Two servos form the right hip of a small humanoid, and this cover closes their inboard half. The datum is where the hip's two axes cross: x points inboard, y backward, z up. The servos and their frames reach x = 18.3 and run from z = 12 to -39. One 22 mm horn faces inboard at the datum; another faces back on the same height, at y = 58. A frame fills the front below z = -3 as far back as y = -12, and has a 14 mm boss on the axis.

Brackets swing past at x = 20.5, y = -22 and y = 58. Leads that are already plugged in enter from behind at x = 17, between z = 1 and 13, and leave downward at y = 45. The rear servo has free M2 holes at x = 15, z = -14.5 and -22.5, on its face at y = 53.5. Twenty a year.

Only 2.2 mm lies between the servos and the bracket that swings past, so the wall is 1.7 mm and the outside stops at x = 20.1. Sintered PA12 gives that thin, deep half box without tooling.

Both horns get 22.8 mm openings. The front is cut off below z = -2.7 for the frame, and the underside is open.

The leads can't be threaded, because their plugs are already in. The slot for them at the back therefore runs out to the seam, and the half closes round them sideways; a second cut-out lets them leave below. Two countersunk M2 screws go in from behind through 7 mm bosses into the servo's spare holes, so the inboard face stays clear of heads.

CAD program (CadQuery, mm):

```python
"""Inner hip cover right."""

import cadquery as cq

M2_FREE = 2.4
M2_SUNK = 4.5
HEAVY_CORE, HEAVY_TAIL, HEAVY_SIDE = 26, 39, 15
FLANGE = 16
SPAN = 20.5
ROWS = (6.5, 14.5, 22.5, 30.5)  # flange holes, from the axis
HORN_FREE = 11.4
YOKE_FRONT = -22
YOKE_REAR = 58
ROLL_Y = YOKE_REAR - SPAN  # middle of the roll servo of a hip or the waist
UNIT_HALF, UNIT_TOP = SPAN - 0.4, 14
FRAME_LOW = -34
HIP_WAY = (1, 13)
FAR = 200


def block(x0, x1, y0, y1, z0, z1):
    return cq.Workplane("XY", origin=(x0, y0, z0)).box(x1 - x0, y1 - y0, z1 - z0, centered=False)


UNIT_SCREWS = [(-ROWS[1], HEAVY_SIDE), (-ROWS[2], HEAVY_SIDE)]  # (z, x)


def joint_cover():
    """The +x half of the box round a hip's or the waist's two servos."""
    front, rear = YOKE_FRONT + 0.3, YOKE_REAR - 0.5
    low, wall, r = -HEAVY_TAIL - 2.5, 1.7, 5

    room = block(
        -UNIT_HALF + wall, UNIT_HALF - wall, front + wall, rear - wall, low + wall, UNIT_TOP - wall
    ).edges().fillet(r - wall)
    bosses = (
        cq.Workplane("ZX", origin=(0, ROLL_Y + FLANGE, 0))
        .pushPoints(UNIT_SCREWS)
        .circle(7 / 2)
        .extrude(rear - ROLL_Y - FLANGE)
    )
    room = room.cut(bosses)

    side = (
        cq.Workplane("YZ", origin=(0.05, 0, 0))
        .polyline([
            (-FAR, FAR),
            (rear + 1, FAR),
            (rear + 1, -26.5),
            (rear - 6, -HEAVY_TAIL),
            (-11, -HEAVY_TAIL),
            (-11, -2.7),
            (-FAR, -2.7),
        ])
        .close()
        .extrude(FAR - 0.05)
        .edges(cq.selectors.NearestToPointSelector((FAR / 2, rear - 6, -HEAVY_TAIL)))
        .fillet(5)
    )

    half = (
        block(-UNIT_HALF, UNIT_HALF, front, rear, low, UNIT_TOP)
        .edges()
        .fillet(r)
        .cut(room)
        .intersect(side)
        .cut(block(0, UNIT_HALF - wall, ROLL_Y - 6, ROLL_Y + FLANGE - 3, -FAR, FRAME_LOW))  # the loom leaves here
        .cut(cq.Workplane("YZ", origin=(15, 0, 0)).circle(HORN_FREE).extrude(FAR))
        .cut(cq.Workplane("ZX", origin=(0, ROLL_Y, 0)).circle(HORN_FREE).extrude(FAR))
        .cut(cq.Workplane("XZ", origin=(0, -HEAVY_CORE / 2, 0)).circle(14.4 / 2).extrude(FAR))
    )
    return (
        half.copyWorkplane(cq.Workplane("ZX", origin=(0, rear, 0)))
        .pushPoints(UNIT_SCREWS)
        .cskHole(M2_FREE, M2_SUNK, 90, depth=rear - ROLL_Y - FLANGE)
    )


way_front = ROLL_Y + FLANGE - 3
way = block(0, FAR, way_front, FAR, HIP_WAY[0], HIP_WAY[0] + 8).union(
    block(10, FAR, way_front, FAR, *HIP_WAY).edges("|Y").fillet(2)
)

result = joint_cover().cut(way)  # open to the seam, so that it closes round the leads
```
